- A bumper that meets a wall before the propeller does, on each corner of a 30 g toy quadcopter.
- Datum (mm): rotor axis; z = 0 just above the arm; +x points outward along the arm.
- It mounts on a round motor cap, ⌀8.2, with its top at z 4.4 and a ⌀4.6 ring 0.2 high on it, and goes on and off by hand along x each time the craft is folded.
- The cap's sides have grooves at |y| above 3.5, z 2.25 to 3.35, open toward +x from x −2.4. In front is a slot 1.2 wide, going in under the roof at z 3.35, with a ⌀6 motor behind it.
- Blades: radius 21.3, lowest point z 5.6.
- The child may pick the craft up by one guard, 0.3 N at its tip. Pushing the tip up or down must not lift the mount into the blades.
- It must refuse to go on upside down.
- 800,000 a year.

Customers will take this off every time they fold the craft, so it must spread and recover many times. Polypropylene does that.

A C-clip bored to 8.0 mm grips the 8.2 mm cap. Its jaws stand 6.7 mm apart and open about 1.5 mm as they pass over, helped by a flared mouth.

The bumper is an open loop reaching 24.6 mm from the axis. Its bar is 1.5 mm wide and 2.1 mm deep, so the inner edge clears the blade tips by 1.8 mm, and its top lies nearly 3 mm below the blades' lowest point. Lifting the craft by the tip bends both limbs by about 0.3 × 20 = 6 N·mm, or under 3 MPa.

A clip alone could tip when the loop is lifted or pressed down. A rail in each jaw runs in the cap's groove, and a key hooks under the roof in front, so neither end of the clip can rise. A 0.7 mm lip lies on top of the cap and blocks the guard if it is turned over.

The part in FreeCAD (millimetres):

```python
"""Guard."""

import math

import FreeCAD as App
import Part
from FreeCAD import Vector

WALL = 1.05
DRAFT = 0.6
PLAY = 0.1
POD_R = 4.1
POD_TOP = 24.15
GROOVE_Y, GROOVE_Z = 3.5, 22  # in both sides of the cap, for the guard's rails
GUARD_R, GUARD_W, GUARD_H, GUARD_Z = 24.6, 1.5, 2.1, 20.5
GUARD_ANGLE, GUARD_ROOT, GUARD_CORNER = 31, 1.2, 3.8
CLIP_Z, CLIP_TOP, CLIP_R, CLIP_GAP = 19.75, 23.9, 5, 6.7
CLIP_GRIP = 0.2  # the clip is moulded this much smaller than the cap
LIP_R, LIP_ANGLE, LIP_T = 2.6, 40, 0.7  # lies on the cap's roof, and refuses an upturned guard
RAIL_L = 4.2
GUARD_KEY_W, GUARD_KEY_L = 1, 0.9  # hooks under the cap's roof
CAP_Z = POD_TOP - WALL


def lean(height, angle=DRAFT):
    return abs(height) * math.tan(math.radians(angle))


def peg(d, wide, narrow):
    """A round post or core pin that has the diameter d at the level wide."""
    radii = (d / 2, d / 2 - lean(narrow - wide))
    if wide > narrow:
        radii = radii[::-1]
    return Part.makeCone(radii[0], radii[1], abs(narrow - wide), Vector(0, 0, min(wide, narrow)))


def polar(r, angle, z=0):
    return Vector(r * math.cos(math.radians(angle)), r * math.sin(math.radians(angle)), z)


def sector(inner, outer, angle, z, inset=0):
    """A part of a ring, from -angle to angle, with all its sides moved in by the inset."""
    inner, outer = inner + inset, outer - inset
    a = angle - math.degrees(math.asin(inset / inner))
    b = angle - math.degrees(math.asin(inset / outer))
    return Part.Wire([
        Part.LineSegment(polar(inner, -a, z), polar(outer, -b, z)).toShape(),
        Part.Arc(polar(outer, -b, z), polar(outer, 0, z), polar(outer, b, z)).toShape(),
        Part.LineSegment(polar(outer, b, z), polar(inner, a, z)).toShape(),
        Part.Arc(polar(inner, a, z), polar(inner, 0, z), polar(inner, -a, z)).toShape(),
    ])


def edges_at(part, z):
    return [e for e in part.Edges if abs(e.BoundBox.ZMin - z) < 0.001 and abs(e.BoundBox.ZMax - z) < 0.001]


def loop_plan(inset):
    """The sector that the guard's bar runs round."""
    slope = math.radians(GUARD_ANGLE)
    apex = inset / math.sin(slope) - GUARD_ROOT / math.tan(slope)
    r = GUARD_CORNER - inset
    # the corner's arc touches both the straight side and the rim
    across = apex * math.sin(slope) + r
    along = math.sqrt((GUARD_R - GUARD_CORNER) ** 2 - across ** 2)
    centre = polar(along, GUARD_ANGLE) + polar(across, GUARD_ANGLE - 90)
    rim_angle = math.degrees(math.atan2(centre.y, centre.x))
    root = Vector(2, (2 - apex) * math.tan(slope), 0)
    side = centre + polar(r, GUARD_ANGLE + 90)
    middle = centre + polar(r, (GUARD_ANGLE + 90 + rim_angle) / 2)
    rim = centre + polar(r, rim_angle)
    root2, side2, middle2, rim2 = [Vector(p.x, -p.y, 0) for p in (root, side, middle, rim)]
    return Part.Face(Part.Wire([
        Part.LineSegment(root2, side2).toShape(),
        Part.Arc(side2, middle2, rim2).toShape(),
        Part.Arc(rim2, Vector(GUARD_R - inset, 0, 0), rim).toShape(),
        Part.Arc(rim, middle, side).toShape(),
        Part.LineSegment(side, root).toShape(),
        Part.LineSegment(root, root2).toShape(),
    ]))


def mouth_plan(z, inset=0):
    """The gap between the jaws, with a lead-in."""
    jaw = math.sqrt(POD_R ** 2 - (CLIP_GAP / 2) ** 2)
    slope = math.atan2(1.6, CLIP_R + 1 - jaw - 0.3)
    y = CLIP_GAP / 2 - inset
    neck = -jaw - 0.3 - inset * math.tan(slope / 2)
    end = CLIP_GAP / 2 + 1.6 - inset / math.cos(slope)
    points = [(0, y), (neck, y), (-CLIP_R - 1, end), (-CLIP_R - 1, -end), (neck, -y), (0, -y), (0, y)]
    return Part.makePolygon([Vector(px, py, z) for px, py in points])


def make_guard():
    """About the rotor axis; z = 0 is the underside of the clip."""
    low, top, lip = GUARD_Z - CLIP_Z, CLIP_TOP - CLIP_Z, POD_TOP + PLAY - CLIP_Z

    up = Vector(0, 0, GUARD_H)
    loop = loop_plan(0).extrude(up).cut(loop_plan(GUARD_W).extrude(up))
    loop.translate(Vector(0, 0, low))
    # the ends of the bar vanish in the clip's bore, so only its long edges are rounded
    loop = loop.makeFillet(0.35, [e for e in edges_at(loop, low + GUARD_H) if e.BoundBox.XMax > 2.01])

    outer = CLIP_R - lean(top - low)
    roof = Part.makeLoft([
        sector(LIP_R, outer, LIP_ANGLE, top),
        sector(LIP_R, outer, LIP_ANGLE, lip + LIP_T, lean(lip + LIP_T - top)),
    ], True, True)
    roof = roof.makeChamfer(0.2, edges_at(roof, lip + LIP_T))

    guard = loop.multiFuse([peg(2 * CLIP_R, low, top), peg(2 * CLIP_R, low, 0), roof]).removeSplitter()
    guard = guard.cut(peg(2 * POD_R - CLIP_GRIP, 0, lip))

    # jaws with a lead-in
    mouth = Part.makeLoft([mouth_plan(top), mouth_plan(0, lean(top))], True, True)
    guard = guard.cut(mouth)

    # the mould forms the key's top through the lip
    guard = guard.cut(Part.makeBox(POD_R - CLIP_GRIP, GUARD_KEY_W, LIP_T, Vector(0, -GUARD_KEY_W / 2, lip)))

    tip, hook = POD_R - GUARD_KEY_L, CAP_Z - PLAY - CLIP_Z
    points = [(tip + 0.15, 0), (POD_R + 0.3, 0), (POD_R + 0.3, hook), (tip + 0.2, hook), (tip, hook - 0.2), (tip, 0.15), (tip + 0.15, 0)]
    profile = Part.makePolygon([Vector(x, -GUARD_KEY_W / 2, z) for x, z in points])
    key = Part.Face(profile).extrude(Vector(0, GUARD_KEY_W, 0))

    # rails in the cap's grooves keep the jaws from lifting
    rails = []
    for y in (-POD_R, GROOVE_Y + PLAY):
        rails.append(Part.makeBox(RAIL_L, POD_R - GROOVE_Y - PLAY, CAP_Z - GROOVE_Z - 2 * PLAY,
                                  Vector(-RAIL_L / 2, y, GROOVE_Z + PLAY - CLIP_Z)))
    return guard.multiFuse([key] + rails).removeSplitter()


result = make_guard()
Part.show(result)
```
